Four joints of a flood vehicle need a pin that can be taken out in the field: both ends of a lifting cylinder, and two cover hinges.

- Fork: two plates, each 8 mm thick, 22 mm apart, with 16.3 mm holes.
- Tongue between them: 20 mm wide, with a hole of 16.1 mm in the cylinder's eyes and 16.3 mm in the cover's.
- The pin goes in from one side and is secured on the other with a standard clip and simple hand tools.
- Worst load: 7 kN across the pin, from the cylinder.
- It swings slowly, through less than 60 degrees.
- Often under dirty water, and never greased on a schedule.
- Yearly need: 240.

Water and neglect decide the material: stainless 304, with no coating to wear through. The pin is turned from bar.

The shank is 16 mm, to suit the holes. In double shear 7 kN gives 7,000 / (2 x 201) = 17 MPa. Bending governs: 3.5 kN x 10 mm over a section modulus of 402 mm³ gives 87 MPa, which 304 bears.

A head of 24 x 4 mm stops the pin on one side. On the other, a groove 12 mm in diameter and 1.35 mm wide takes a DIN 6799 clip. Between them are 38.4 mm, 0.4 more than the fork's 38, so the clip snaps in without force. The end stands out 4.65 mm beyond the groove to back the clip, and is chamfered by 1 mm to find the holes.

CAD program (CadQuery, mm):

```python
"""Clevis pin."""

import cadquery as cq

PIN_D = 16
LUG_T = 8
LUG_GAP = 22

PIN_GRIP, PIN_GROOVE, PIN_CLIP = 2 * LUG_T + LUG_GAP + 0.4, 12, 1.35  # groove for a DIN 6799 clip
CLEVIS_PIN = [
    (0, 4),
    (PIN_D / 2 + 3, 4),
    (PIN_D / 2 + 4, 3),
    (PIN_D / 2 + 4, 0),
    (PIN_D / 2, 0),
    (PIN_D / 2, -PIN_GRIP),
    (PIN_GROOVE / 2, -PIN_GRIP),
    (PIN_GROOVE / 2, -PIN_GRIP - PIN_CLIP),
    (PIN_D / 2, -PIN_GRIP - PIN_CLIP),
    (PIN_D / 2, -PIN_GRIP - 5),
    (PIN_D / 2 - 1, -PIN_GRIP - 6),
    (0, -PIN_GRIP - 6),
]

result = cq.Workplane("XZ").polyline(CLEVIS_PIN).close().revolve(360, (0, 0), (0, 1))
```
